Needed: the large gear that turns a robot's head through ±60 degrees, 20 a year, running dry indoors. Heights are from its lower face.

- It sits on a 25 mm hollow aluminium post with a 6 x 4 x 16 mm key. The key is centred at 10.5 mm and stands 1.5 mm proud.
- The post has an M4 thread at 14 mm height, a quarter turn from the key, to stop the gear from sliding. With the head straight ahead, the key is on the robot's left and the thread at the back.
- The pinion has 28 teeth of module 1. Its axis is 42 mm away, and its teeth reach from 0 to 6 mm.
- Peak torque at the post is 8.5 N m.
- A beam closes the space above at 22 mm. Two 5 mm pins hang from it down to 12 mm, on a radius of 22 mm, 77 degrees to each side of straight ahead. The gear must carry a matching pin so that the head stops just beyond its range.

A 42 mm centre distance and a 28-tooth pinion leave 56 teeth, a 2:1 ratio. At 8.5 N m the teeth carry 8.5/0.028 = 304 N. Over the 6 mm of shared width, with a form factor of 0.41, that bends them with about 124 MPa. 6061-T6 yields at about 270 MPa, so a turned and hobbed aluminium gear is enough. The flanks run dry, so their wear is to be tested.

The rim is 8 mm wide. A hub brings the length to 20 mm, which covers the whole key and leaves 2 mm under the beam. The hub's 37 mm diameter passes the hanging pins by 1 mm.

The stop pin is pressed into a 4.98 mm hole at 22 mm radius, straight ahead. Two 5 mm pins on that radius touch 13 degrees apart, so the head stops at 64 degrees. A 4.5 mm hole through the hub takes the M4 screw. It only keeps the gear from sliding, for the key drives.

The part in FreeCAD (millimetres):

```python
"""Pan gear."""

import math

import FreeCAD as App
import Part
from FreeCAD import Vector

KEY = (16, 6, 4)
KEY_WAY = 1.6
STOP_SEAT = 4.98
PAN_STOP_R = 22
PAN_TEETH = (56, 28)
PAN_FACE = 8
PAN_HUB = 12
CLEAR = {2: 2.3, 2.2: 2.5, 2.5: 2.9, 2.9: 3.3, 3: 3.4, 4: 4.5, 5: 5.5, 6: 6.6}
UP = Vector(0, 0, 1)
BEHIND = Vector(0, 1, 0)


def lead_in(places, d, size=0.5):
    """A chamfer at the mouth of the bore that lies below each place."""
    return [Part.makeCone(d / 2 + size, d / 2, size, point, -way) for point, way in places]


def spur(teeth, backlash):
    """An involute spur gear of module 1 and 20 degrees, with a tooth on +x."""
    pitch, tip, root = teeth / 2, teeth / 2 + 1, teeth / 2 - 1.25
    base = pitch * math.cos(math.radians(20))
    involute = lambda r: math.sqrt(max(r * r / base / base - 1, 0)) - math.acos(min(base / r, 1))
    half = lambda r: (math.pi / 2 - backlash) / teeth + involute(pitch) - involute(r)
    spot = lambda r, angle: Vector(r * math.cos(angle), r * math.sin(angle), 0)
    radii, step = (root, pitch, tip), 2 * math.pi / teeth
    edges = []
    for k in range(teeth):
        edges += [Part.Arc(*[spot(r, k * step - half(r)) for r in radii]).toShape(),
                  Part.makeLine(spot(tip, k * step - half(tip)), spot(tip, k * step + half(tip))),
                  Part.Arc(*[spot(r, k * step + half(r)) for r in radii[::-1]]).toShape(),
                  Part.makeLine(spot(root, k * step + half(root)), spot(root, (k + 1) * step - half(root)))]
    return Part.Face(Part.Wire(edges))


def keyway(d, low, high):
    return Part.makeBox(d / 2 + KEY_WAY, KEY[1], high - low, Vector(0, -KEY[1] / 2, low))


PAN_HUB_Z, PAN_HUB_D, PAN_BACKLASH = PAN_FACE + PAN_HUB / 2, 37, 0.08
GEAR_STOP = Vector(0, -PAN_STOP_R, 0)

gear = spur(PAN_TEETH[0], PAN_BACKLASH).extrude(Vector(0, 0, PAN_FACE))
gear = gear.fuse(Part.makeCylinder(PAN_HUB_D / 2, PAN_HUB, Vector(0, 0, PAN_FACE))).removeSplitter()
gear = gear.cut(Part.makeCylinder(25 / 2, PAN_FACE + PAN_HUB))
for cone in lead_in([(Vector(0, 0, PAN_FACE + PAN_HUB), UP), (Vector(0, 0, 0), -UP)], 25):
    gear = gear.cut(cone)
gear = gear.cut(keyway(25, 0, PAN_FACE + PAN_HUB))
gear = gear.cut(Part.makeCylinder(CLEAR[4] / 2, PAN_HUB_D, Vector(0, 0, PAN_HUB_Z), BEHIND))
gear = gear.cut(Part.makeCylinder(STOP_SEAT / 2, PAN_FACE, GEAR_STOP))

result = gear.removeSplitter()
Part.show(result)
```
